This part hangs the right leg of a walking exoskeleton on its pelvic frame, 100 a year. From the hip axis at the hub's face, the hub has a 16 mm pilot and, on a 38 mm circle, six even M6 threads from the top and two 5 mm pins fore and aft, all tilted 6° to lean the thigh inward; 39.5 mm below the axis a lug (7 mm wide, 4 mm end radii centred 10° apart, 4.5 mm past the hub's face) swings with the thigh and must stop at 104° forward and 34° back. The frame's upright outer face lies 1.8 mm inboard of the datum, with M6 bolts 159 mm up at 0, 20 and 40 mm behind the axis and 115 mm up at 10, 30 and 50. That face starts 84 mm up, and its lowest 20 mm are cut back by 3 mm to clear the plate's bend when the hip is set high. Flush above it, from 177 mm up, sits the chest strap's riser, 6 mm thick; its lowest M4 screw has a button head 7.6 mm wide and 2.2 mm proud, 186 mm up and 3 mm behind the axis. The hip must set 20 mm higher or further back and bear 126 N m.

The part joins a tilted hub to an upright frame, so one plate with a single 6° bend does it. I laser-cut 10 mm 6061-T6, mill the hub seat and bend it at 40 mm inside radius. 

The stop is a closed arc groove in the outer face, 8 mm wide and 5 mm deep. Its ends take 126/0.0395 = 3.2 kN on 7 × 4.5 mm, or 101 MPa, well under the yield of about 276. At 10 mm the plate keeps metal behind the groove. The hub screws' heads are sunk into the inner face.

For setting the hip there are sixteen 6.6 mm holes, four by four, at 22 mm in height and 20 mm fore and aft. Six are used, and the lowest row and the front column stay free. The rows lean by 5 mm to follow the bolts, so a step up also brings the hip 5 mm forward. It also brings the plate's top edge to 198 mm up, over the riser's lowest screw head, which stands 2.2 mm proud and would keep a plain plate from lying flat. So I mill two pockets in the inner face, 10 mm wide and 3 mm deep: one takes the head with the hip set high, the other with it set high and back. They leave 0.8 mm over the head and 7 mm of metal behind; the riser's next heads clear the edge by 1.5 mm. Peak torque loads the worst bolt with about 0.9 kN.

The model, in FreeCAD:

```python
"""Side plate right.

The origin is on the hip axis, 6 mm outboard of the hub's face; Y runs up the tilted hub and Z outward.
The plate is drawn as the left one, with X backward, and mirrored at the end, so that X points forward.
"""

import math
import FreeCAD as App
import Part
from FreeCAD import Vector

CANT = 6  # the thighs lean inward; the plate's bend takes up this tilt
HIP_FLEX = 104
HIP_EXTEND = 34
HEAD_R = 47.5
STOP_R = 39.5
LUG_ANGLE = 5
GROOVE_W = 8
GROOVE_DEPTH = 5
JOINT_GAP = 6
PILOT_D = 16
HUB_PCD = 38
CLOCK_D = 5
BAR_T = 10
DISC_R = HEAD_R
PLATE_BEND_R = 40
HIP_BEND_Y = 76
DISC_RING, GRID_SINK = (30, 42, 1.5), 9  # the sunk ring on a joint disc: its radii and depth
PLATE_OUTLINE = [(-27, 0), (-27, 86), (-38, 176), (52, 176), (70, 94), (70, 68), (41, -20)]
GRID_ROWS, GRID_COLUMNS, GRID_TOP, GRID_FRONT, GRID_PITCH, GRID_LEAN = 4, 4, 159, -20, (20, 22), 5
RISER_HEAD, HEAD_POCKET = (3, 186), (10, 3)  # the riser's lowest screw head, and the width and depth of the pockets that clear it
CLEARANCE = {3: 3.4, 4: 4.5, 5: 5.5, 6: 6.6}
LEAD_IN = 0.5
DOWN, UP = Vector(0, 0, -1), Vector(0, 0, 1)


def sin(degrees):
    return math.sin(math.radians(degrees))


def cos(degrees):
    return math.cos(math.radians(degrees))


def below(radius, angle):
    """A point on a circle about the joint, at an angle from straight down toward the front."""
    return Vector(-radius * sin(angle), -radius * cos(angle), 0)


def circle_of(pcd, count, start=0):
    return [(pcd / 2 * cos(start + 360 * k / count), pcd / 2 * sin(start + 360 * k / count)) for k in range(count)]


def rounded(points, radii):
    """A face through corner points, rounded by one radius for each corner."""
    points = [Vector(x, y, 0) for x, y in points]
    corners = []
    for k, (corner, radius) in enumerate(zip(points, radii)):
        back = (points[k - 1] - corner).normalize()
        onward = (points[(k + 1) % len(points)] - corner).normalize()
        half = back.getAngle(onward) / 2
        reach = radius / math.tan(half)
        middle = corner + (back + onward).normalize() * (radius / math.sin(half) - radius)
        corners.append((corner + back * reach, middle, corner + onward * reach))
    edges = []
    for k, (start, middle, end) in enumerate(corners):
        if radii[k]:
            edges.append(Part.Arc(start, middle, end).toShape())
        edges.append(Part.LineSegment(end, corners[(k + 1) % len(corners)][0]).toShape())
    return Part.Face(Part.Wire(edges))


def slab(face, z0, z1):
    return face.translated(Vector(0, 0, z0)).extrude(Vector(0, 0, z1 - z0))


def bore(at, way, d, depth, sink=0):
    mouth = at - way * 0.01
    tool = Part.makeCylinder(d / 2, depth + 0.02, mouth, way)
    if sink:
        tool = tool.fuse(Part.makeCone(sink / 2 + 0.01, d / 2, (sink - d) / 2 + 0.01, mouth, way))
    return tool


LINK_SCREWS, CLOCK_PINS = circle_of(HUB_PCD, 6, 90), circle_of(HUB_PCD, 2)


def groove_outline(start, end):
    first, last = start - LUG_ANGLE, end + LUG_ANGLE
    middle = (first + last) / 2
    inner, outer = STOP_R - GROOVE_W / 2, STOP_R + GROOVE_W / 2
    first_tip = below(STOP_R, first) + Vector(cos(first), -sin(first), 0) * (GROOVE_W / 2)
    last_tip = below(STOP_R, last) + Vector(-cos(last), sin(last), 0) * (GROOVE_W / 2)
    arcs = [
        Part.Arc(below(outer, first), below(outer, middle), below(outer, last)),
        Part.Arc(below(outer, last), last_tip, below(inner, last)),
        Part.Arc(below(inner, last), below(inner, middle), below(inner, first)),
        Part.Arc(below(inner, first), first_tip, below(outer, first)),
    ]
    return Part.Face(Part.Wire([arc.toShape() for arc in arcs]))


PLATE_Z = (-JOINT_GAP - BAR_T, -JOINT_GAP)
BEND_ALLOWANCE = math.radians(CANT) * (PLATE_BEND_R + BAR_T / 2)
BEND_CENTRE = Vector(0, HIP_BEND_Y, sum(PLATE_Z) / 2 - (PLATE_BEND_R + BAR_T / 2))

# Where the flat beyond the plate's bend comes to lie
PAST_HIP_BEND = App.Placement(Vector(0, 0, 0), App.Rotation(Vector(1, 0, 0), -CANT), BEND_CENTRE) * App.Placement(
    Vector(0, -BEND_ALLOWANCE, 0), App.Rotation())

HUB_SEAT_HOLES = [*[bore(Vector(x, y, PLATE_Z[0]), UP, CLEARANCE[6], BAR_T, sink=2.24 * 6) for x, y in LINK_SCREWS],  # ISO 10642 heads
                  bore(Vector(0, 0, PLATE_Z[1]), DOWN, PILOT_D, BAR_T, sink=PILOT_D + 2 * LEAD_IN),
                  *[bore(Vector(x, y, PLATE_Z[1]), DOWN, CLOCK_D + 0.1, BAR_T) for x, y in CLOCK_PINS]]
HIP_GROOVE = (-HIP_EXTEND, HIP_FLEX)


def disc_ring():
    inner, outer, depth = DISC_RING
    base = Vector(0, 0, PLATE_Z[0])
    return Part.makeCylinder(outer, depth, base).cut(Part.makeCylinder(inner, depth, base))


def joint_plate(flat):
    """A plate with one slight bend, the seat for a hub, and the groove whose ends are the joint's hard stops."""
    near = flat.common(Part.makeBox(200, 200, 40, Vector(-100, HIP_BEND_Y - 200, -30)))
    far = flat.common(Part.makeBox(200, 200, 40, Vector(-100, HIP_BEND_Y + BEND_ALLOWANCE, -30)))
    section = max(near.Faces, key=lambda f: f.CenterOfMass.y)
    bend = section.revolve(BEND_CENTRE, Vector(-1, 0, 0), CANT)
    plate = near.fuse([bend, far.transformed(PAST_HIP_BEND.toMatrix())]).removeSplitter()
    plate = plate.cut(slab(groove_outline(*HIP_GROOVE), PLATE_Z[1] - GROOVE_DEPTH, PLATE_Z[1]))
    plate = plate.cut(disc_ring())
    return plate.cut(HUB_SEAT_HOLES)


def grid_point(row, column):
    return GRID_FRONT + column * GRID_PITCH[0] + row * GRID_LEAN, GRID_TOP - row * GRID_PITCH[1]


def plate_grid():
    way = PAST_HIP_BEND.Rotation.multVec(DOWN)
    points = [grid_point(r, c) for r in range(GRID_ROWS) for c in range(GRID_COLUMNS)]
    return [bore(PAST_HIP_BEND.multVec(Vector(x, y, PLATE_Z[1])), way, CLEARANCE[6], BAR_T, sink=GRID_SINK) for x, y in points]


def head_pockets():
    """They take the riser's screw head in the inner face: with the hip a row higher, and with it a column further back as well."""
    way = PAST_HIP_BEND.Rotation.multVec(UP)
    points = [(RISER_HEAD[0] + GRID_LEAN - back, RISER_HEAD[1] - GRID_PITCH[1]) for back in (0, GRID_PITCH[0])]
    return [bore(PAST_HIP_BEND.multVec(Vector(x, y, PLATE_Z[0])), way, *HEAD_POCKET) for x, y in points]


def side_plate_flat():
    flat = slab(rounded(PLATE_OUTLINE, (0, 40, 8, 8, 40, 30, 0)), *PLATE_Z)
    disc = Part.makeCylinder(DISC_R, BAR_T, Vector(0, 0, PLATE_Z[0]))
    return flat.fuse(disc).removeSplitter()


def make_side_plate_left():
    plate = joint_plate(side_plate_flat())
    return plate.cut([*plate_grid(), *head_pockets()]).removeSplitter()


part = make_side_plate_left()

result = part.mirror(Vector(0, 0, 0), Vector(1, 0, 0))
Part.show(result)
```
